A small sewer crawler, built 30 times a year, runs nose first into pipe walls and debris, and this part must take the knock before the camera's glass dome does. The dome reaches 190 mm forward of mid wheelbase, with its underside 63 mm above the floor. The part lies on a ledge 39 mm above the floor, which narrows from 84 mm wide at x 170 to 36 mm at x 194 and has two M4 threads at x 188, 14 mm either side of the middle; lamp heads above the ledge leave 9 mm of height as far as x 174, and a knock may put 520 N up or down on the tip.

The part has to be tough, proof against sewage and cheap to replace. Acetal does that, and at 30 a year it is milled from 8 mm sheet, which stays 1 mm under the lamps.

The outline starts at the ledge's full 84 mm and runs to a blunt point with a 16 mm radius at x 215, about 25 mm ahead of the dome. The point turns the nose aside where a flat front would stop dead.

The tip reaches 26.7 mm ahead of the screws. Across their holes 55 mm of the width remain, so 520 N upward gives 520 x 26.7/(55 x 8²/6) = 24 MPa, against about 65 for acetal. The upper edges are rounded by 3 mm except at the back, where the part meets the hull. Two plain 4.5 mm holes take the screws from above.

The part in CadQuery (millimetres):

```python
"""Bumper. x runs forward from mid wheelbase, y to the left; z = 0 is the top of the ledge, 39 mm above the floor."""

import cadquery as cq

SIDES = (1, -1)  # left, right
CLEAR = {2: 2.4, 2.5: 2.9, 3: 3.4, 4: 4.5, 5: 5.5}
NOSE_X = 170
FRONT_Y = 42
BUMPER_T, BUMPER_ROUND = 8, 3
BUMPER_OUTLINE = [(NOSE_X, FRONT_Y), (186, 34), (222, 0), (186, -34), (NOSE_X, -FRONT_Y)]
SHOULDER_R, TIP_R = 30, 16
BUMPER_HOLES = [(188, s * 14) for s in SIDES]  # over the ledge's two threads

bumper = (
    cq.Workplane("XY")
    .polyline(BUMPER_OUTLINE)
    .close()
    .extrude(BUMPER_T)
    .edges("|Z and (not <X) and (not >X)")
    .fillet(SHOULDER_R)
    .edges("|Z and >X")
    .fillet(TIP_R)
    .faces(">Z")
    .edges("not <X")
    .fillet(BUMPER_ROUND)
    .faces(">Z")
    .workplane(origin=(0, 0, 0))
    .pushPoints(BUMPER_HOLES)
    .hole(CLEAR[4])
)

result = bumper
```
